Half of an air cylinder's piston; two like halves are clamped face to face. Datum: the plane between them (z = 0).

- Bore 32 mm. The outer face must lie at z = 4, where it lands on a buffer ring 25.5 x 18.6 mm with up to 3 kN.
- Rod: 7.96 mm pilot, with a 12 mm shoulder against one half; a bolt flange of 14.2 mm presses on the other. Clamping force 8 kN.
- Centred on z = 0: a ring magnet 25 x 19 x 3, to be glued; a split guide band 32 x 29 x 2.5; an O-ring 7.5 x 1.5 that seals the pilot.
- Switches 20 mm from the axis must sense the magnet.
- A rubber lip, bonded to the outer side, seals against the bore.
- 10,000 a year.

The magnet's field has to get out sideways, and a steel disc would short it. The half is therefore 6061-T6, turned from bar and anodised, with the magnet's nest turned in. Being like, two halves need one set of programs.

The nest is 1.6 mm deep and leaves 0.1 mm around the magnet for glue, so the discs meet metal to metal and the magnet carries no clamping force. Where the 8 mm hole meets the joint, a 45 degree chamfer of 1.45 mm forms half of a V groove. One O-ring there seals the pilot against both discs.

The band sits on a 29 mm seat. A flange, 31.2 mm across and 0.8 mm thick, keeps it in place and backs the rubber, and stays 0.4 mm off the bore. Outside it a 27 mm step gives the rubber its bond and lands on the buffer.

The rod's shoulder bears on about 50 mm²: 8,000 / 50 = 160 MPa, which 6061-T6 stands.

The part in build123d (millimetres):

```python
"""Piston disc. The core of a piston half: aluminium, which lets the magnet's field out. z = 0 lies against the other half."""

from build123d import *

DISC_THICKNESS, DISC_HOLE = 4, 8
DISC_EDGE = 0.2  # chamfer
DISC_VEE = 1.45  # the two discs' chamfers form the O-ring's groove: 19% squeeze
MAGNET_D, MAGNET_BORE, MAGNET_THICKNESS = 25, 19, 3  # about 9 mT in the switch slots
MAGNET_PLAY = 0.1  # on each side, for its glue
NEST_D, NEST_BORE, NEST_DEPTH = MAGNET_D + 2 * MAGNET_PLAY, MAGNET_BORE - 2 * MAGNET_PLAY, MAGNET_THICKNESS / 2 + MAGNET_PLAY
BAND_SEAT_D = 29
BAND_WIDTH = 2.5
BAND_END_PLAY = 0.1
FLANGE_D, FLANGE_THICKNESS = 31.2, 0.8  # keeps the band in place, and backs the lip
FLANGE_START = (BAND_WIDTH + BAND_END_PLAY) / 2
FLANGE_END = FLANGE_START + FLANGE_THICKNESS
DISC_FACE_D = 27  # lands on the buffer


def turned(points):
    """A solid of revolution about Z from its half section, given as (radius, z)."""
    with BuildPart(mode=Mode.PRIVATE) as solid:
        with BuildSketch(Plane.XZ):
            with BuildLine():
                Polyline(points, close=True)
            make_face()
        revolve(axis=Axis.Z)
    return solid.part


bore, seat, flange, face = DISC_HOLE / 2, BAND_SEAT_D / 2, FLANGE_D / 2, DISC_FACE_D / 2
with BuildPart() as disc:
    add(turned([(bore, DISC_VEE), (bore + DISC_VEE, 0), (seat - DISC_EDGE, 0), (seat, DISC_EDGE), (seat, FLANGE_START),  # O-ring's flank, band's seat
                (flange, FLANGE_START), (flange, FLANGE_END), (face, FLANGE_END),  # flange
                (face, DISC_THICKNESS - DISC_EDGE), (face - DISC_EDGE, DISC_THICKNESS), (bore + DISC_EDGE, DISC_THICKNESS), (bore, DISC_THICKNESS - DISC_EDGE)]))
    with BuildSketch():  # half of the magnet's nest
        Circle(NEST_D / 2)
        Circle(NEST_BORE / 2, mode=Mode.SUBTRACT)
    extrude(amount=NEST_DEPTH, mode=Mode.SUBTRACT)

result = disc.part
```
